- **What it does:** lines one jaw of a lamp clamp so that tube and boards are held without slipping or marked paint.
- **Seat:** an aluminium jaw face 52 mm wide and 70 mm long. Down its middle runs a V with a 33 mm mouth and flanks at 23° to the flat lands beside it. The V's bottom is rounded to 3.5 mm and its mouth edges to 2 mm.
- **Opposite:** an identical lined face. With the clamp shut and squeezed, the two metal lands must stay at least 2.3 mm apart, or other pieces touch first.
- **Work:** tube of 25 to 51 mm in the V, or flat boards on the lands.
- **Load:** 1.5 kN squeeze. A lamp also tries to turn the clamp round the tube with 20 Nm.
- **Exposure:** rain, sun, and oil from a nearby screw thread.
- **Quantity:** 16,000 a year.

Friction and kindness to paint call for rubber. Chloroprene stands weather and some oil. Sheet 1.5 mm thick keeps the metal lands 3 mm apart, or 2.7 after 0.3 mm of squeeze, so the 2.3 mm limit holds.

An even thickness means each pad can be cut from flat sheet on a steel-rule die, with no mould, and bent into the V as it is glued. The bends have radii of 2 mm inside and 3.5 mm outside, on the ridge of the back and the two mouth edges of the face. A sharp ridge would run 0.3 mm into the 3.5 mm round at the V's bottom, and the pad could not seat there. The outside rounds keep the thickness even through the bends, and the back follows the jaw's rounds and is glued all over.

The pad stops 0.5 mm short of the outer edges of the lands, which keeps its rim from being caught and peeled. On a board, the two flat strips of the pad so rounded offer about 1,190 mm², so 1.5 kN presses with 1.3 MPa. Grip on small tube depends on the rubber's real friction and has to be tested.

The part in CadQuery (millimetres):

```python
"""Pad."""

from math import radians, tan
import cadquery as cq

JAW_L, JAW_W = 70, 52  # along and across the V
V_W, V_ANGLE = 33, 23  # mouth, and each flank to the lands
PAD_T, PAD_INSET, PAD_BEND_R = 1.5, 0.5, 2  # the rubber's rough grain is drawn smooth
V_DEPTH = V_W / 2 * tan(radians(V_ANGLE))

half, slope = JAW_W / 2 - PAD_INSET, radians(V_ANGLE)
mouth = V_W / 2 - PAD_T * tan(slope / 2)
valley = mouth * tan(slope)

pad = (
    cq.Workplane("XZ")
    .polyline([(-half, 0), (-mouth, 0), (0, valley), (mouth, 0), (half, 0), (half, PAD_T),
               (V_W / 2, PAD_T), (0, PAD_T + V_DEPTH), (-V_W / 2, PAD_T), (-half, PAD_T)])
    .close()
    .extrude(JAW_L / 2 - PAD_INSET, both=True)
    .edges(
        cq.selectors.NearestToPointSelector((-V_W / 2, 0, PAD_T))
        + cq.selectors.NearestToPointSelector((V_W / 2, 0, PAD_T))
        + cq.selectors.NearestToPointSelector((0, 0, valley))
    )
    .fillet(PAD_BEND_R)
    .edges(
        cq.selectors.NearestToPointSelector((-mouth, 0, 0))
        + cq.selectors.NearestToPointSelector((mouth, 0, 0))
        + cq.selectors.NearestToPointSelector((0, 0, PAD_T + V_DEPTH))
    )
    .fillet(PAD_BEND_R + PAD_T)  # outside of the bends, so that the thickness stays even
)

result = pad
```
